The scanning sonar of an underwater vehicle stands above a foam float. A support must carry it from the deck below, always with the same heading.

Datum: the deck's top face, at the sonar's axis.
- Deck: plastic, 12 mm thick, with a 6.6 mm hole on the axis for an M6 x 25 screw from below (washer 1.6 mm), and two 3.1 mm holes for pins, 9 mm ahead and 9 mm astern.
- Sonar: its flat base lies 52 mm up. It has a 16 mm hole, 14 mm deep; a piston moves just above the hole, so nothing may stand out of it.
- Lock: an M5 set screw in the sonar, from port, 57.5 mm up.
- Room through the foam: 28 mm in diameter.
- Load: about 10 N sideways, 50 mm above the sonar's base.
- Sea water.
- One per vehicle, 50 a year.

Heading matters more than strength here. Two 3 mm pins pressed into the foot fix the post to the deck, and a dimple 5 mm wide and 2 deep takes the tip of the sonar's set screw. With the tip in the dimple the sonar has one heading only. On the plain spigot the screw would grip at any heading, so at assembly the sonar is turned until the tip drops in, 2 mm deeper. The pins would also let the post stand half a turn round, so the dimple must face port at assembly.

The post is turned from 6061-T6 bar and anodised. Both ends are 26 mm in diameter, which fits the 28 mm passage with 1 mm all round. At the foot this leaves 2.5 mm of metal outside each pin. Between the ends it tapers to 16 mm to save weight. At the lower end of that waist 10 N at a lever of 86 mm gives about 2 MPa.

The spigot is 15.94 mm in diameter and 13 mm long, so it ends 1 mm short of the piston's space. The base of the sonar rests on the shoulder at 52 mm. An M6 thread 14 mm deep takes the 11.4 mm of screw that comes through deck and washer.

The model, in CadQuery:

```python
"""Sonar post. The deck's top face is at z = 180, and the sonar's axis is the z axis; +x is ahead and +y is port."""

import cadquery as cq

PIN_PRESS = 0.02
SHEET = 12
DECK_Z = 168
DECK_TOP = DECK_Z + SHEET
SONAR_BASE = 232
POST_D, POST_WAIST, POST_END, POST_TAP = 26, 16, 6, 14
POST_SPIGOT, POST_SPIGOT_L, POST_PLAY, POST_DIMPLE = 16, 13, 0.06, (5, 2)
POST_DOWELS, POST_DOWEL, POST_DOWEL_IN = (-9, 9), (3, 12), 5  # with the dimple they fix the sonar's heading
LOCK_SCREW_Z = 237.5


def post_section():
    """The half section of the post, as (radius, z), with its chamfers."""
    end, waist, spigot, tip = POST_D / 2, POST_WAIST / 2, (POST_SPIGOT - POST_PLAY) / 2, SONAR_BASE + POST_SPIGOT_L
    return [
        (0, DECK_TOP),
        (end - 0.5, DECK_TOP),
        (end, DECK_TOP + 0.5),
        (end, DECK_TOP + POST_END),
        (waist, DECK_TOP + POST_END + 10),
        (waist, SONAR_BASE - POST_END - 10),
        (end, SONAR_BASE - POST_END),
        (end, SONAR_BASE - 0.5),
        (end - 0.5, SONAR_BASE),
        (spigot, SONAR_BASE),
        (spigot, tip - 0.8),
        (spigot - 0.8, tip),
        (0, tip),
    ]


def post_dimple():
    """For the tip of the sonar's set screw."""
    return (
        cq.Workplane("XZ", origin=(0, POST_SPIGOT / 2, LOCK_SCREW_Z))
        .circle(POST_DIMPLE[0] / 2)
        .extrude(POST_DIMPLE[1])
    )


deck_face = cq.Workplane("XY", origin=(0, 0, DECK_TOP))
dowel_holes = (
    deck_face.pushPoints([(x, 0) for x in POST_DOWELS])
    .circle((POST_DOWEL[0] - PIN_PRESS) / 2)
    .extrude(POST_DOWEL_IN + 0.5)
)
tap_hole = deck_face.circle(6 / 2).extrude(POST_TAP)  # M6

post = (
    cq.Workplane("XZ")
    .polyline(post_section())
    .close()
    .revolve(360, (0, 0), (0, 1))
    .cut(post_dimple())
    .cut(dowel_holes)
    .cut(tap_hole)
)

result = post
```
